This is the output face of a 50 mm joint drive in a running robot. It passes torque from the gears to whatever link is bolted on. We need 1,300 a year.

Heights are from the face on which the link bears; minus is into the drive.

- Link: centred by a 14 mm bore, 1.8 mm deep; held by six M3 screws on a 28 mm circle.
- Output bearing: 35 mm bore, 5 mm wide, its front at -3.
- Gear carrier: its face is at -8. Its hub, 8.7 mm across, rises to -2 and has an M4 thread in the middle. Three 3 mm pins on a 24 mm circle reach to +2.5, where they also clock the link.
- A fixed bore of 39.85 mm surrounds the part from -1 down to the bearing. Grit must stay out and grease in across this gap.
- Torque 20 N m peak, both ways; speed up to 450 deg/s.

Bearing, seal and link must share one axis, so this is a turned part. The 34.98 mm journal, the seal groove and the link's pilot are cut in one chucking.

At 20 N m each carrier pin carries 20 / (3 x 0.012) = 556 N. The pins run through the full 7.9 mm in 3.05 mm holes and are bonded there. They alone place the flange, so the hub seat is 9 mm and leaves the 8.7 mm hub free. One M4, sunk into the pilot, draws the two together.

The link centres on a 13.98 mm pilot, 1.5 mm high. Its six M3 threads go right through. I choose 7075 for those threads, with 2 mm of wall between them and the journal.

A 39.6 mm head closes the gap to the fixed bore. Its groove, 1.2 mm wide with a 38.15 mm floor, holds an O-ring of 1 mm cord in 0.85 mm of room: 15 % squeeze, at 0.16 m/s at most. Anodising finishes it.

CAD program (CadQuery, mm):

```python
"""Leg flange."""

import cadquery as cq

CLEARANCE = {2: 2.4, 2.5: 2.9, 3: 3.4, 4: 4.5, 5: 5.5}
SUNK_HEAD = 2.24  # ISO 10642 head, in diameters
LEAD_IN = 0.3
SLIP = 0.02


class Module:
    def __init__(self, bolt_circle, bearing, sun_teeth):
        self.bolt_circle = bolt_circle
        self.bearing = bearing  # bore and outside of the crossed-roller bearing
        self.sun_teeth = sun_teeth  # in both stages; each of the three planets has twice as many, the ring five times

    @property
    def sun(self):
        return self.sun_teeth * GEAR_MODULE

    @property
    def ring(self):
        return self.sun * (STAGE_RATIO - 1)


LEG = Module(bolt_circle=28, bearing=(35, 46), sun_teeth=16)
FLANGE_PROUD, RETAINER_T, CROSSED_W = 1, 3, 5
RETAINER_SEAT, NIP = 1, 0.1  # the ring with the fixed bore laps the bearing's outer ring by 1; the journal ends 0.1 short of the carrier's face, so that the M4 clamps the bearing's inner ring
RETAINER_Z = -FLANGE_PROUD - RETAINER_T
BEARING_FRONT = RETAINER_Z + RETAINER_SEAT
GEAR_FRONT = BEARING_FRONT - CROSSED_W
SEAL_GLAND = 0.85
SEAL_GROOVE = 1.2
SEAL_Z = -1.7
SEAL_PLAY = 0.25
PILOT_D = 14
PILOT_H = 1.5
STAGE_RATIO = 6
GEAR_MODULE = 0.5
CARRIER_HUB_D = 9
CARRIER_HUB_TOP = -2
HUB_SEAT_TOP = CARRIER_HUB_TOP + 0.2
DOWEL_SEAT = 3.05


def seal_d(m):
    """The middle of the O-ring's cord."""
    return m.bearing[0] + 4


def seal_bore(m):
    return seal_d(m) + SEAL_GLAND


def flange_outline(m):
    """Diameter and height of each corner, from the pilot to the journal's end."""
    head, journal, pilot, end = seal_bore(m) - SEAL_PLAY, m.bearing[0] - SLIP, PILOT_D - SLIP, GEAR_FRONT + NIP
    return [(pilot - 2 * LEAD_IN, PILOT_H), (pilot, PILOT_H - LEAD_IN), (pilot, 0), (head - 2 * LEAD_IN, 0), (head, -LEAD_IN), (head, BEARING_FRONT),
            (journal, BEARING_FRONT), (journal, end + LEAD_IN), (journal - 2 * LEAD_IN, end)]


m = LEG

outline = flange_outline(m)
end = outline[-1][1]
corners = [(0, PILOT_H), *outline, (0, end)]

seal_groove = (
    cq.Workplane("XY", origin=(0, 0, SEAL_Z))
    .circle(seal_bore(m) / 2)
    .circle((seal_d(m) - SEAL_GLAND) / 2)
    .extrude(SEAL_GROOVE / 2, both=True)
)

flange = (
    cq.Workplane("XZ")
    .polyline([(d / 2, z) for d, z in corners])
    .close()
    .revolve(360, (0, 0, 0), (0, 1, 0))
    .cut(seal_groove)
)

# A bore with a lead-in.
flange = (
    flange.faces("<Z")
    .workplane(origin=(0, 0, 0))
    .hole(CARRIER_HUB_D, HUB_SEAT_TOP - end)
    .faces("<Z")
    .edges(cq.selectors.RadiusNthSelector(0))
    .chamfer(LEAD_IN)
)

flange = (
    flange.faces(">Z")
    .workplane(origin=(0, 0, 0))
    .cskHole(CLEARANCE[4], SUNK_HEAD * 4, 90)
)

flange = (
    flange.copyWorkplane(cq.Workplane("XY"))
    .polarArray(m.bolt_circle / 2, 30, 360, 6)
    .hole(3, -end)
)
flange = (
    flange.copyWorkplane(cq.Workplane("XY"))
    .polarArray((m.sun + m.ring) / 4, 0, 360, 3)
    .hole(DOWEL_SEAT, -end)
)

result = flange
```
